- Mounts a gear motor on a worm housing and carries the motor's screw-on waterproof cover.
- Datum: the housing's flat face, spot-faced 80 mm across but ending 24, 25 and 31 mm from the axis on three sides; distances run outward on the worm's axis.
- Housing: four M4 threads on a 54 mm circle. A bearing with 32 mm outer ring lies flush with the face and must be held in. Worm shaft: 15 mm, ending at 14 mm.
- Motor: 42 mm body, face at 21 mm, pilot 25 x 2.5 mm, four M4 threads on a 32 mm circle, 45° from the housing's.
- Cover: mouth at 3 mm, 76 mm outside; 70 mm plain bore from 5 to 14 mm, then M68 x 1 to 26 mm. It seals on a 65 x 3 mm O-ring.
- A thin O-ring, 43 x 1.5 mm, seals the housing face. A bonded seal, 7 mm across and 1 mm thick, lies under the head of each housing screw.
- Loads: 8 N m from the motor, 2.5 kN worm thrust through the bearing.
- Jets of water; 120 yearly.

Everything centres on one axis, so the flange is turned from 6061-T6 and only the screw holes are drilled. A 28 mm bore at the housing face clears the worm shaft but overlaps the 32 mm bearing ring by 2 mm, except at the motor screws' pockets. That lip takes the thrust and passes it to four M4 screws, about 625 N each.

The motor sits in a 42.5 mm recess and centres in a 25.05 mm bore. Its screws enter from the housing side, in pockets 15 mm deep that leave 6 mm of metal under the heads. They go in on the bench, before the flange is mounted. The housing screws enter from the other side and bear 8 mm above the face.

Outside, a 3 mm rim of 76 mm comes first, then the cover's O-ring groove, then a relief and the M68 x 1 thread. The cover thus seals outside all eight screws. A face groove 1.15 mm deep takes the thin O-ring. This ring lies inside the housing screws, so water can creep under the rim to their holes; the bonded seals under their heads keep it out of the cover. Anodising protects the rim that stays exposed.

The model, in build123d:

```python
"""Motor flange. z runs outward on the worm's axis; the housing's face, the datum, lies at z = CASE_HALF."""

import math
from collections import namedtuple
from build123d import *

Round = namedtuple("Round", "start outer inner grooves edge", defaults=((), (), 0.5))


def sin(a):
    return math.sin(math.radians(a))


def cos(a):
    return math.cos(math.radians(a))


def polar(r, a, about=(0, 0)):
    return (about[0] + r * cos(a), about[1] + r * sin(a))


CLEAR = {3: 3.4, 4: 4.5, 5: 5.5, 6: 6.6, 8: 9, 10: 11, 12: 13.5}
GLAND_W = 4
GLAND_DEPTH = 2.4
FACE_GROOVE = (46.5, 42.5, 1.15)
CASE_HALF = 66
WORM_PCD = 54
GEARMOTOR_PCD = 32
COVER_BORE, COVER_THREAD = 70, 68  # the cover's mouth closes on an O-ring, outside all of the flange's screws
MOTOR_FLANGE = Round(CASE_HALF, [(76, 69), (COVER_BORE - 0.1, 77), (COVER_THREAD, 92)], [(28, 81), (25.05, 87), (42.5, 92)], [(66, 77, 80), (COVER_BORE - 2 * GLAND_DEPTH, 71, 71 + GLAND_W)])
FLANGE_SEAT = 74


def contour(start, lands, edge, side):
    """The corners (radius, z) of a row of lands, with their outside edges broken; side is 1 for a shaft, -1 for a bore."""
    points, z = [], start
    for k, land in enumerate(lands):
        r0, r1, end = land[0] / 2, land[-2] / 2, land[-1]
        before = side * (r0 - lands[k - 1][-2] / 2) if k else math.inf
        after = side * (r1 - lands[k + 1][0] / 2) if k + 1 < len(lands) else math.inf
        first, last = (min(edge, step) if r0 == r1 and step > 0.2 else 0 for step in (before, after))
        points += [(r0 - side * first, z), (r0, z + first), (r1, end - last), (r1 - side * last, end)]
        z = end
    return [p for k, p in enumerate(points) if not k or math.dist(p, points[k - 1]) > 1e-6]


def contours(size):
    """The outer and the inner contour of a turned section, both with z rising."""
    outer, end = contour(size.start, size.outer, size.edge, 1), size.outer[-1][-1]
    inner = contour(size.start, size.inner, size.edge, -1) if size.inner else [(0, size.start), (0, end)]
    if inner[-1][1] < end:
        inner[-2:] = [(inner[-2][0], inner[-1][1]), (0, inner[-1][1]), (0, end)]
    return outer, inner


def radius_at(points, z):
    return next(r0 + (r1 - r0) * (z - z0) / (z1 - z0) for (r0, z0), (r1, z1) in zip(points, points[1:]) if z0 <= z < z1)


def is_outer(size, groove):
    """Whether a groove is cut from outside."""
    outer, inner = (radius_at(points, (groove[1] + groove[2]) / 2) for points in contours(size))
    return not inner or groove[0] / 2 - inner > 2


def half_section(size):
    outer, inner = contours(size)
    with BuildSketch(Plane.XZ) as section:
        Polygon(*outer, *reversed(inner), align=None)
        for groove in size.grooves:
            with Locations((groove[0] / 2, groove[1])):
                Rectangle(100, groove[2] - groove[1], align=(Align.MIN if is_outer(size, groove) else Align.MAX, Align.MIN), mode=Mode.SUBTRACT)
    return section.sketch


def ring_of(pcd, count, first=0, z=0):
    return [Pos(*polar(pcd / 2, first + 360 * k / count), z) for k in range(count)]


FLIP = Rot(180, 0, 0)
BASE = (Align.CENTER, Align.CENTER, Align.MIN)
THROUGH = 600


def washer(outer, bore, thick):
    with BuildPart() as ring:
        Cylinder(outer / 2, thick, align=BASE)
        Hole(bore / 2)
    return ring.part


def face_groove():
    return Pos(0, 0, CASE_HALF) * washer(*FACE_GROOVE)


with BuildPart() as flange:
    revolve(half_section(MOTOR_FLANGE), Axis.Z)
    with Locations(*ring_of(WORM_PCD, 4, 45, MOTOR_FLANGE.outer[-1][1])):
        CounterBoreHole(CLEAR[4] / 2, 4, MOTOR_FLANGE.outer[-1][1] - FLANGE_SEAT, THROUGH)
    with Locations(Pos(0, 0, CASE_HALF) * FLIP), PolarLocations(GEARMOTOR_PCD / 2, 4):
        CounterBoreHole(CLEAR[4] / 2, 4, 15, THROUGH)
    add(face_groove(), mode=Mode.SUBTRACT)

result = flange.part
```
